Air that leaks in under the blower duct never passes the suction mouth of our robot cleaner. Seal the duct's foot to the chassis.

Datum: the robot's middle, x right, y forward.

- The duct is open below and has walls about 2 mm thick. Screws hold its foot 1 mm above a flat ABS surface.
- The foot's outline is one loop. Its wide part spans x ±51.8, from y -70.3 to -58.9. Its tail is 47.7 mm wide about x -20 and runs back to y -130.8, with 21.8 mm corner radii.
- The flat surface ends at y -58.7.
- The duct comes down from above after the seal is in place, and may be off by 0.3 mm.

Suction inside is up to about 2 kPa. The air is filtered but can be damp. The duct may be taken off for repair. One per robot, 50,000 a year.

The gap is flat and the pressure low, so a soft flat frame does the job without a groove in either neighbour. I cut it from closed-cell foam, which doesn't soak up damp or let air through its body. Adhesive on its back fixes it to the chassis, so it stays put while the duct is lowered.

- **Thickness:** 1.5 mm, squeezed to 1 mm by the screwed duct. A third of squeeze takes up moulding errors without lifting the foot.
- **Width:** 3 mm under a 2 mm wall. The frame reaches about half a millimetre past the wall on both sides, which covers the 0.3 mm of misplacement.
- **Front:** here the frame stops flush with the duct at y -58.9, because the surface ends 0.2 mm further on. The spare width lies inside.
- **One piece:** the loop is cut whole on a steel-rule die, so there is no butt joint to leak.

The part in CadQuery (millimetres):

```python
"""Duct seal."""

import math
import cadquery as cq

WALL = 2
BIN_Y = (-58.1, 30.1)
BIN_TOP = 66.2
BIN_DRAFT = 2
SEAL_GAP = 2.2
PLENUM_HALF = 52
PLENUM_BACK = -70.5
DUCT_HALF = 24
FAN_X = -20
FAN_Y = -107
TANK_TOP = 23


def tan(degrees):
    return math.tan(math.radians(degrees))


def bin_face(end, z):
    """y of the bin's rear (0) or front (1) wall at the height z."""
    return BIN_Y[end] + (1, -1)[end] * (BIN_TOP - z) * tan(BIN_DRAFT)


TANK_ROOF = TANK_TOP + WALL
DUCT_FOOT, DUCT_SEAL_T, DUCT_SEAL_W = TANK_ROOF + 1, 1.5, 3


def plate(grow, edge):
    """The duct and plenum outline, grown by grow and ending at y = edge."""
    duct_back = FAN_Y - DUCT_HALF - grow
    plenum_back = PLENUM_BACK - grow
    duct = (
        cq.Workplane("XY")
        .box(2 * (DUCT_HALF + grow), edge - duct_back, DUCT_SEAL_T, centered=(True, False, False))
        .edges("|Z and <Y")
        .fillet(DUCT_HALF - 2 + grow)
        .translate((FAN_X, duct_back, 0))
    )
    plenum = (
        cq.Workplane("XY")
        .box(2 * (PLENUM_HALF + grow), edge - plenum_back, DUCT_SEAL_T, centered=(True, False, False))
        .translate((0, plenum_back, 0))
    )
    return duct.union(plenum)


front = bin_face(0, DUCT_FOOT) - SEAL_GAP
seal = plate(0.4, front).cut(plate(0.4 - DUCT_SEAL_W, front - DUCT_SEAL_W))

result = seal
```
